Exhaust gas leaves a vacuum pump carrying oil droplets. This housing catches them on its inner wall, lets the oil run back and leads the gas to a hose. Heights are from the top of the gasket on the pump's roof.

- Hose: 24 mm bore, pushed on from above.
- In the centre stands a thimble, 24 mm in diameter and 25 mm high, which blows the gas sideways through four 8 mm holes about 13 mm up.
- The roof has two M3 threads, 18 mm either side of centre, and two oil return holes at the same radius, turned by 90°. All four must lie inside the housing.
- The M3 screws have 7 mm washers.
- A 56 mm flange stands 58 mm away, centre to centre.
- Flow: up to 2.3 L/s at atmospheric pressure, warm and oily.
- 3,000 needed each year.

Droplets separate where the gas is slow and has to turn. I give the housing a 43 mm bore round the 24 mm thimble. The ring between them is about 1,000 mm², so 2.3 L/s rises at only 2.3 m/s.

The bore also takes in the screws and return holes at 18 mm radius, so oil running down the wall finds its way back. The outside is 48 mm, which leaves a 2.5 mm wall to press on the gasket and clears the neighbouring flange by 6 mm.

The inside is 32 mm high, about 7 mm above the thimble, so gas can pass over it to the spout. The top is 4 mm thick because the screws clamp down on it. Their washers fit between the spout and the edge.

The spout is 24 mm outside and 18 mm inside, and ends 60 mm up with a tapered lip for the hose. All of it is turned from one bar of free-cutting steel, so there is no joint to leak oil. It is drilled for the screws and chromed.

The part in FreeCAD (millimetres):

```python
"""Canister."""

import FreeCAD as App
import Part
from FreeCAD import Vector

CLEAR = {3: 3.4, 4: 4.5, 5: 5.5, 6: 6.6}
CAN_D = 48
CAN_H = 36
SPOUT_D = 24
SPOUT_BORE = 18
SPOUT_H = 60
CAN_BORE, CAN_ROOF, CAN_SCREW_R = 43, 4, 18
CAN_SCREWS = [(-CAN_SCREW_R, 0), (CAN_SCREW_R, 0)]
DOWN = Vector(0, 0, -1)

CAN_OUTSIDE = [(CAN_D / 2, 0), (CAN_D / 2, CAN_H - 1.5), (CAN_D / 2 - 1.5, CAN_H), (SPOUT_D / 2, CAN_H), (SPOUT_D / 2, SPOUT_H - 2), (SPOUT_D / 2 - 1, SPOUT_H)]
CAN_INSIDE = [(CAN_BORE / 2, 0), (CAN_BORE / 2, CAN_H - CAN_ROOF), (SPOUT_BORE / 2, CAN_H - CAN_ROOF), (SPOUT_BORE / 2, SPOUT_H)]


def spin(points):
    half = [Vector(r, 0, z) for r, z in points]
    face = Part.Face(Part.makePolygon(half + half[:1]))
    return face.revolve(Vector(0, 0, 0), Vector(0, 0, 1), 360)


p = spin(CAN_OUTSIDE + CAN_INSIDE[::-1])
for x, y in CAN_SCREWS:
    p = p.cut(Part.makeCylinder(CLEAR[3] / 2, CAN_ROOF + 1, Vector(x, y, CAN_H), DOWN))

result = p
Part.show(result)
```
